A clamp knob is open at its outer end, where the nut goes in. This part closes the hole.

- The recess is round, 18 mm across near its mouth and 17.85 mm at its floor, 7 mm deep. Over the outermost 1.2 mm it widens to about 19.4 mm.
- In the floor is a hexagonal hole, 15 mm across its corners. An M8 bolt's end may stand 2 mm above the floor.
- It is pushed in by hand at assembly and must stay in while the knob is gripped and turned every day, despite small differences between mouldings.
- No sharp edge may meet the palm.
- Dry rooms; 12,000 a year.

Holding by friction alone is the difficulty: a plain plug that is tight in one recess would be loose in the next. I put six small ribs round the cap. They reach 18.4 mm across, 0.2 mm into the recess's wall on each side, and crush to suit it. That takes far less force than a full ring with the same overlap, so a thumb can press the cap in, provided that the ribs alone touch the wall.

The cup itself is therefore 17.65 mm across above its tapered edge and 17.78 mm at its top. That gives it 0.22 mm of play in the recess, which the ribs take up. A cup 0.3 mm larger would be 0.08 mm wider than the recess: it would bind as a full ring, and a large cap in a small recess might need more than a thumb.

The cap is a hollow cup, moulded in ABS. Its wall is about 1.4 mm thick, and its rim stands on the narrow ledge round the hexagon. The cavity is 15 mm wide and 6.2 mm deep, so the bolt's end has room. The lower edge is tapered to find the recess.

The top is slightly domed, 1 mm above the recess's edge at its middle, with a rounded border for the palm. The mould's gate lies at the top edge, where the widened mouth has room for its stub.

The part in build123d (millimetres):

```python
"""Knob cap."""

import math
from build123d import *

DRAFT = 1.5
KNOB_CAP_Z = 14
KNOB_TOP = 21
KNOB_CAP_D = 18
CAP_RIBS, CAP_RIB_D, CAP_RIB_OUT = range(30, 360, 60), 1.1, 0.2


def polar(r, angle):
    return r * math.cos(math.radians(angle)), r * math.sin(math.radians(angle))


def ring(r, angles):
    return [polar(r, a) for a in angles]


def outline(points, plane=Plane.XY):
    """A closed sketch through corners (x, y) or (x, y, radius)."""
    corners = []
    for before, here, after in zip(points[-1:] + points[:-1], points, points[1:] + points[:1]):
        p, r = Vector(*here[:2]), here[2] if len(here) > 2 else 0
        u, v = (Vector(*before[:2]) - p).normalized(), (Vector(*after[:2]) - p).normalized()
        half = math.radians(u.get_angle(v)) / 2
        corners.append([p + u * r / math.tan(half), p + (u + v).normalized() * (r / math.sin(half) - r), p + v * r / math.tan(half)] if r else [p])
    area = sum(a[0] * b[1] - a[1] * b[0] for a, b in zip(points, points[1:] + points[:1]))
    corners = corners if area > 0 else [c[::-1] for c in corners[::-1]]
    with BuildSketch(plane) as sketch:
        with BuildLine():
            for corner, following in zip(corners, corners[1:] + corners[:1]):
                if len(corner) == 3:
                    ThreePointArc(*corner)
                if (corner[-1] - following[0]).length > 1e-6:
                    Line(corner[-1], following[0])
        make_face()
    return sketch.sketch


def turned(profile, mode=Mode.ADD, plane=Plane.XY):
    """Revolves corners (diameter, z) or (diameter, z, radius) about the plane's z."""
    section = outline([(d / 2, *rest) for d, *rest in profile], Plane(plane.origin, plane.x_dir, -plane.y_dir))
    revolve(section, Axis(plane.origin, plane.z_dir), mode=mode)


def cones(places, d, start, end, angle=DRAFT, plane=Plane.XY, mode=Mode.ADD):
    """Round bosses with draft, d across at start."""
    radii = (d / 2, d / 2 - abs(end - start) * math.tan(math.radians(angle)))
    with Locations(*[plane.location * Pos(a, b, (start + end) / 2) for a, b in places]):
        Cone(*(radii if end > start else radii[::-1]), abs(end - start), mode=mode)


d, high = KNOB_CAP_D - 0.22, KNOB_TOP - KNOB_CAP_Z  # the cup has play in the recess, so that only its ribs grip
with BuildPart() as part:
    turned([(15, 0), (d - 1.2, 0), (d - 0.13, 0.8), (d, high), (16, high + 0.7, 3), (0, high + 1), (0, high - 0.7), (14.8, high - 0.8, 0.8)])
    cones(ring((KNOB_CAP_D - CAP_RIB_D) / 2 + CAP_RIB_OUT, CAP_RIBS), CAP_RIB_D, high, 1, 0.8)  # crush ribs

result = part.part
```
